- Job: close a service opening in the side of a robot's lift housing, and cover a threaded hole beside it that is used only in service.
- All positions are from the opening's centre, across then up, on the flat outer face of a 10 mm aluminium side plate.
- Opening: 41 wide, 33 high.
- Service thread to cover: M8 at (+16, +25).
- Threads for holding the cover: M4 at (0, +23.5) and (0, -23.5).
- Keep clear of a fixed button-screw head, 7.6 across, at (+30.5, -35).
- Load: none but handling. Indoors, in clean, dry air.
- It comes off whenever the lift is serviced.
- 200 a year.

This is a flat cover with no load, so it is 1.5 mm 5052 sheet, cut by laser, tumbled to break the edges that a hand meets, and anodised, with no bends.

The plate is 67 x 70 mm. That laps the opening by 13 mm at the sides and 18.5 mm above and below, and reaches 6 mm past the top of the M8 thread. Two 4.5 mm holes, 47 apart, take M4 screws on the centre line.

A square corner would run under the neighbouring screw head. Cutting the corner off by 9 mm leaves 0.4 mm between the edge and the head. All four corners are cut alike, so the hatch fits either way up and either face out.

The model, in FreeCAD:

```python
"""Small hatch."""

import FreeCAD as App
import Part
from FreeCAD import Vector

CLEARANCE = {2: 2.4, 2.5: 2.9, 3: 3.4, 4: 4.5, 5: 5.5, 6: 6.6, 8: 9.0, 10: 11.0}
SHEET = 1.5
SMALL_HATCH = (67, 70)
SMALL_HATCH_SCREWS = 47


def about(middle, size):
    return middle - size / 2, middle + size / 2


def clipped(size, corner, at=(0, 0)):
    x0, x1 = about(at[0], size[0])
    y0, y1 = about(at[1], size[1])
    points = [
        Vector(x0 + corner, y0, 0),
        Vector(x1 - corner, y0, 0),
        Vector(x1, y0 + corner, 0),
        Vector(x1, y1 - corner, 0),
        Vector(x1 - corner, y1, 0),
        Vector(x0 + corner, y1, 0),
        Vector(x0, y1 - corner, 0),
        Vector(x0, y0 + corner, 0),
    ]
    return Part.Face(Part.makePolygon(points + points[:1]))


def upright_pair(spot, apart):
    return [(spot[0], z) for z in about(spot[1], apart)]


size = SMALL_HATCH
apart = SMALL_HATCH_SCREWS

plate = clipped(size, 9).extrude(Vector(0, 0, SHEET))
for x, y in upright_pair((0, 0), apart):
    plate = plate.cut(Part.makeCylinder(CLEARANCE[4] / 2, SHEET + 2, Vector(x, y, -1)))

result = plate
Part.show(result)
```
